Several levers of a breaker's mechanism swing on one fixed shaft between two plates.

Positions along the shaft, from midway between the plates:
- Plates: 4 thick, inner faces at -39 and 39, with holes of 8 reamed in line. The shaft must locate both plates and hold them together.
- Indicator flags: -38.8 to -37.3 and 37.3 to 38.8.
- Closing latch: -24 to -18, loaded with 0.4 kN.
- Blocking lever: -16.8 to -14.8.
- Trip latch: -7.2 to 7.2, loaded with 0.5 kN while the poles are closed.
- Bores are 10, the flags' 10.1. Each lever must turn freely and keep its place within about 0.1 on each side.
- The levers are threaded on from the ends and must be removable.
- 2,000 a year.

Five levers need keeping apart. Spacer tubes would add up their tolerances over 78 mm, so each lever gets its own stops: seven grooves for E-clips, 0.1 clear of the faces. One clip serves both closing latch and blocking lever, and the plates hold the flags' outer sides. The flags have 0.2 there, 0.1 more than asked, so a shim ring 10 x 16 x 0.1 must be added on the shaft between each flag and its plate.

The shaft is turned from C45, 9.95 in the 10 mm bores. Its ends step down to spigots of 7.98 that fit the reamed holes and locate the plates. The shoulders set the 78 mm distance. The spigots are 3.5 long, shorter than the plate, so a screw and washer in the M5 thread at each end clamp the plate itself.

A groove leaves 8 mm of steel. With both latches loaded the worst one sees about 12 N m, or 240 MPa, below the yield of C45 at about 340. The M5 holes run on under the two end grooves and leave a wall of 1.5, but so near the plates these see less than 3 N m, or 70 MPa.

CAD program (build123d, mm):

```python
"""Latch shaft, along z from midway between the plates. Its spigots sit in the plates' reamed holes."""

import math
from build123d import *

O = (0, 0)
SIDES = (-1, 1)
PLAY = 0.2  # end play of levers and rollers
RUN = 0.05  # off the shaft's diameter, so that the levers turn on it
E_CLIP = {3: (2.3, 6, 0.6), 4: (3.2, 7, 0.6), 6: (5, 11, 0.7), 8: (6, 12, 0.7), 10: (8, 16, 1), 12: (9, 18.5, 1.1), 16: (12, 23, 1.3)}  # by shaft: groove, outside, thickness
CAM_T = 8
LINK_T = 3
MAIN_LINK_X = CAM_T / 2 + PLAY
TRIP_LATCH_X = MAIN_LINK_X + LINK_T
PLATE_IN = 39
PLATE_T = 4
PLATE_TAP = 12
STOP_CAM_X = (-24, -18)
BLOCKER_X = (-16.8, -14.8)
FLAG_X = (37.3, 38.8)


def outline(points):
    """A face through corners (u, v) or (u, v, radius)."""
    corners = []
    for before, here, after in zip([points[-1], *points], points, [*points[1:], points[0]]):
        at, radius = Vector(*here[:2]), here[2] if len(here) > 2 else 0
        if radius:
            a, b = (Vector(*before[:2]) - at).normalized(), (Vector(*after[:2]) - at).normalized()
            half = math.acos(a.dot(b)) / 2
            run = radius / math.tan(half)
            corners.append([at + a * run, at + (a + b).normalized() * (radius / math.sin(half) - radius), at + b * run])
        else:
            corners.append([at])
    edges = []
    for corner, following in zip(corners, [*corners[1:], corners[0]]):
        if len(corner) == 3:
            edges.append(Edge.make_three_point_arc(*corner))
        if (following[0] - corner[-1]).length > 1e-6:
            edges.append(Edge.make_line(corner[-1], following[0]))
    return face_of(edges)


def face_of(edges):
    face = Face(Wire(edges))
    return face if face.normal_at().Z > 0 else -face


def rect(u0, u1, v0, v1, radius=0):
    return outline([(u0, v0, radius), (u1, v0, radius), (u1, v1, radius), (u0, v1, radius)])


def disc(centre, d):
    return face_of([Edge.make_circle(d / 2, Plane((*centre, 0)))])


def stepped(*steps, start=0, edge=0.3):
    """Half the section of a turned piece along z, from steps (diameter, length), with both ends chamfered."""
    points, z = [], start
    for d, length in steps:
        points += [(d / 2, z), (d / 2, z + length)]
        z += length
    first, last = points[0][0], points[-1][0]
    return Plane.XZ * outline([(0, start), (first - edge, start), (first, start + edge), *points[1:-1], (last, z - edge), (last - edge, z), (0, z)])


def pad(axis, faces, start, end, draft=0, mode=Mode.ADD, radius=0):
    """Extrudes a face, or several, from start to end along x (sketch in y, z), y (x, z) or z (x, y); with draft they narrow on the way, and a radius rounds the far end."""
    plane = {"x": Plane.YZ, "y": Plane.XZ, "z": Plane.XY}[axis]
    if axis == "y":
        start, end = -start, -end
    solids = []
    for face in faces if isinstance(faces, list) else [faces]:
        reach = face.normal_at() * abs(end - start)
        solid = Solid.extrude_taper(face, reach, draft) if draft else Solid.extrude(face, reach)
        if (solid.center().Z < 0) != (end < start):
            solid = solid.mirror(Plane.XY)
        if radius:
            solid = solid.fillet(radius, max(solid.faces(), key=lambda side: abs(side.center().Z)).edges())
        solids.append(plane.offset(start).from_local_coords(solid))
    add(solids, mode=mode)


def pocket(axis, faces, start, end, draft=0, radius=0):
    pad(axis, faces, start, end, draft, Mode.SUBTRACT, radius)


def drill(axis, d, centres, start, end):
    pocket(axis, [disc(centre, d) for centre in centres], start, end)


def groove(d, z):
    """An E-clip's groove in a shaft along z, from z upward."""
    root, _, t = E_CLIP[d]
    revolve(Plane.XZ * rect(root / 2, d, z - 0.025, z + t + 0.025), Axis.Z, mode=Mode.SUBTRACT)


def latch_clips_x():
    """Where each E-clip on the latch shaft begins: inside both flags, and on both sides of both latches and the blocker."""
    t, gap = E_CLIP[10][2], PLAY / 2
    return [gap - FLAG_X[0], STOP_CAM_X[0] - gap - t, STOP_CAM_X[1] + gap, BLOCKER_X[1] + gap, -TRIP_LATCH_X - gap - t, TRIP_LATCH_X + gap, FLAG_X[0] - gap - t]


spigot = (8 - 0.02, PLATE_T - 0.5)
end = PLATE_IN + spigot[1]
with BuildPart() as shaft:
    revolve(stepped(spigot, (10 - RUN, 2 * PLATE_IN), spigot, start=-end), Axis.Z)
    for z in latch_clips_x():
        groove(10, z)
    for s in SIDES:
        drill("z", 5, [O], s * (end - PLATE_TAP), s * end)

result = shaft.part
```
